Datum: the hip line, with distances backwards from it and heights from the guide rods' line.
- Carries the right powered leg and half the patient, and slides sideways to set hip width.
- Slides on two 20 mm rods at 180 and 280 mm, in bushes 23 mm outside and 15 mm long. A width nut, 24 mm outside with two M4 screws on a 33 mm circle, sits at 230 mm on the outer face.
- Hip plate on the inner face: four M8 screws, 20 mm apart lengthwise and 50 mm in height, centred on the hip line.
- Handgrip flange on the outer face: four M6 screws in a 44 mm square at 100 mm. An M4 cable clip at 140 mm.
- Below, the leg's round head of 54 mm radius turns about an axis 105 mm down. No gap there may admit a finger: under 8 mm.
- Load: 650 N down at the hip line and 91 N m about the hip axis.
- 100 a year.

Sliding without jamming asks for length along the rods, so the arm is 40 mm thick and takes a bush at each end of both bores. It is milled from 7075 plate.

The front is 80 mm high, to spread the hip plate's screws. The tail drops to 46 mm round the rods. At the front rod the arm sees 650 x 0.18 + 91 = 208 N m; through the 23 mm bore the section has 12,300 mm³, so 17 MPa.

A pocket 29 mm deep from the inner face lightens the middle. Its 11 mm floor takes the handgrip's M6 threads, and solid metal stays at the hip plate, where M8 threads go in 17 mm.

Under the hip line the arm runs down to an arc of 58.5 mm radius about the leg's axis. It follows the turning head at 4.5 mm over 40° towards the rear, too close for a finger. The nut's bore lies midway between the rods, so it pushes without cocking the arm.

The part in OpenSCAD (millimetres):

```openscad
// Right hip arm: the left one mirrored, so Y runs down from the guide rods' line. X runs backwards from the hip line, Z outwards from the inner face.

$fn = 96;

HIP_Z = 1005;
PITCH = [[4, 0.7], [8, 1.25]];
TAP_DRILL = [[4, 3.3], [8, 6.8]];
LEAD_IN = 0.5;
ARM_Z = HIP_Z + 105;  // height of the guide rods' line
ROD_YS = [180, 280];
SCREW_Y = 230;
BUSH_D = 23;
ARM_T = 40;
ARM_H = 80;
ARM_TAIL_H = 46;
ARM_FRONT = -19;
ARM_BACK = 305;
ARM_POCKET = 29;
SHROUD_R = 58.5;  // the arm's underside follows the link's head, and leaves less than 8 for a finger
SHROUD_ANGLE = 40;
ARM_BOLTS = [20, 50];
NUT_D = 24;
NUT_BOLTS = 33;
ARM_CLIP_Y = 140;
GRIP_Y = 100;
GRIP_BOLTS = 44;
eps = 0.01;

module corners(span, x = 0, y = 0)
    for (i = [-1, 1], j = [-1, 1])
        translate([x + i * span[0] / 2, y + j * span[1] / 2, 0])
            children();

// Rounds the outer corners of a profile.
module round_outer(r)
    offset(r = r) offset(delta = -r) children();

// Rounds the inner corners of a profile.
module round_inner(r)
    offset(r = -r) offset(delta = r) children();

// A blind hole with its drill point, down from the origin.
module drilled(d, depth)
    rotate_extrude()
        polygon([[0, -depth - 0.18 * d], [d / 2, -depth], [d / 2, eps], [0, eps]]);

// A blind thread, drilled 2.5 pitches deeper.
module tapped(size, depth) {
    drilled(lookup(size, TAP_DRILL), depth + 2.5 * lookup(size, PITCH));
    sunk(size, depth);
}

module sunk(d, depth)
    translate([0, 0, -depth])
        cylinder(d = d, h = depth + eps);

// A seat right through, with a lead-in at each end.
module bored(d, length)
    rotate_extrude()
        polygon([
            [0, -eps],
            [d / 2 + LEAD_IN, -eps],
            [d / 2 + LEAD_IN, 0],
            [d / 2, LEAD_IN],
            [d / 2, length - LEAD_IN],
            [d / 2 + LEAD_IN, length],
            [d / 2 + LEAD_IN, length + eps],
            [0, length + eps]
        ]);

module through(d)
    translate([0, 0, -eps])
        cylinder(d = d, h = ARM_T + 2 * eps);

module outline() {
    axis = HIP_Z - ARM_Z;
    root = [(-axis - ARM_H / 2) * tan(SHROUD_ANGLE), -ARM_H / 2];
    round_outer(2)
        difference() {
            round_inner(12)
                round_outer(12)
                    polygon([
                        [ARM_FRONT, axis],
                        [0, axis],
                        root,
                        [138, -ARM_H / 2],
                        [168, -ARM_TAIL_H / 2],
                        [ARM_BACK, -ARM_TAIL_H / 2],
                        [ARM_BACK, ARM_TAIL_H / 2],
                        [168, ARM_TAIL_H / 2],
                        [138, ARM_H / 2],
                        [ARM_FRONT, ARM_H / 2]
                    ]);
            // room for the link's head
            translate([0, axis])
                circle(r = SHROUD_R, $fn = 288);
            // flat underside in front of the hip line
            translate([ARM_FRONT - 1, axis - 1])
                square([1 - ARM_FRONT, SHROUD_R + 1]);
        }
}

module pocket()
    round_outer(10)
        polygon([
            [24, -ARM_H / 2 + 8],
            [134, -ARM_H / 2 + 8],
            [160, -ARM_TAIL_H / 2 + 6],
            [160, ARM_TAIL_H / 2 - 6],
            [134, ARM_H / 2 - 8],
            [24, ARM_H / 2 - 8]
        ]);

// X backwards from the hip line, Y up, Z outwards.
module left_hip_arm()
    difference() {
        linear_extrude(ARM_T) outline();
        translate([0, 0, -eps])
            linear_extrude(ARM_POCKET + eps) pocket();
        corners(ARM_BOLTS)
            rotate([180, 0, 0]) tapped(8, 17);
        corners([GRIP_BOLTS, GRIP_BOLTS], GRIP_Y)
            through(6);
        for (x = ROD_YS)
            translate([x, 0, 0]) bored(BUSH_D, ARM_T);
        translate([SCREW_Y, 0, 0])
            bored(NUT_D, ARM_T);
        for (i = [-1, 1])
            translate([SCREW_Y + i * NUT_BOLTS / 2, 0, ARM_T]) tapped(4, 9);
        translate([ARM_CLIP_Y, 0, 0])
            through(4);
    }

mirror([0, 1, 0]) left_hip_arm();
```
